- Anchors the top of a battery rack to a wall at its side, so that it can't tip away from it.
- The rack's side touches the wall. Its flat top lies 1592 mm above the floor and has an M6 thread 22 mm from the wall.
- The wall takes one M10 anchor with a washer 20 mm across. The drilled hole may be 3 mm too high or too low.
- Load: 130 N at the anchor, square to the wall. It comes from a 200 N pull at 1.5 m on one empty 41 kg rack, whose feet stand 225 mm from its middle: (300 − 90) N m / 1.61 m.
- Indoors, dry, 10 to 35 °C; 6,000 a year.

The screw goes down into the rack and the anchor goes sideways into the wall, so the part is an angle. I make it 42 mm wide from 1.9 mm DC01 steel.

The upright slot is 11 × 16 mm, which lets an M10 anchor sit 3 mm high or low. Its middle is 21 mm above the rack. In the lowest position the washer still clears the bend by 4 mm; in the highest it ends 3 mm below the tab's top edge, at 37 mm.

The bend is the weak place. With the anchor at its highest, 130 N at 23 mm is 3.0 N m, on a section of 42 × 1.9² / 6 = 25 mm³. That is about 119 MPa, below DC01's yield. A higher slot would only lengthen the lever.

The foot is 36 mm long, with a 6.6 mm hole for the M6 bolt.

A progressive die pierces, bends and parts the tab. It is tumbled, since installers handle it, and powder coated.

CAD program (OpenSCAD, mm):

```openscad
// Wall tab.

$fn = 96;

THICK = 1.9;
CLEAR_6 = 6.6;
RACK_H = 1629;
FRAME_Z1 = 1592;
TAB_W = 42;
TAB_FOOT = 36;
TAB_HOLE = 22;
TAB_SLOT = [16, 11];
TAB_SLOT_DROP = 16;
TAB_CORNER = 4;

height = RACK_H - FRAME_Z1;
eps = 0.1;

// The section of the sheet: an upright and a foot, the bend has the inside radius t.
module folded(upright, foot, t) {
    centre = [2 * t, 2 * t];
    step = 90 / 24;
    polygon([
        [0, upright],
        for (a = [0:24]) centre + 2 * t * [cos(180 + a * step), sin(180 + a * step)],
        [foot, 0],
        [foot, t],
        for (a = [0:24]) centre + t * [cos(270 - a * step), sin(270 - a * step)],
        [t, upright]
    ]);
}

// One leg of the tab, seen flat, with its two free corners rounded.
module leg(length) {
    hull() {
        translate([-TAB_W / 2, -eps])
            square([TAB_W, eps]);
        for (side = [-1, 1])
            translate([side * (TAB_W / 2 - TAB_CORNER), length - TAB_CORNER])
                circle(TAB_CORNER);
    }
}

module slot(size) {
    hull()
        for (side = [-1, 1])
            translate([0, side * (size[0] - size[1]) / 2])
                circle(d = size[1]);
}

intersection() {
    rotate([90, 0, 90])
        linear_extrude(TAB_W + 2 * eps, center = true)
            folded(height, TAB_FOOT, THICK);

    // upright, with its slot
    translate([0, TAB_FOOT + eps, 0])
        rotate([90, 0, 0])
            linear_extrude(TAB_FOOT + 2 * eps)
                difference() {
                    leg(height);
                    translate([0, height - TAB_SLOT_DROP])
                        slot(TAB_SLOT);
                }

    // foot, with its hole
    translate([0, 0, -eps])
        linear_extrude(height + 2 * eps)
            difference() {
                leg(TAB_FOOT);
                translate([0, TAB_HOLE])
                    circle(d = CLEAR_6);
            }
}
```
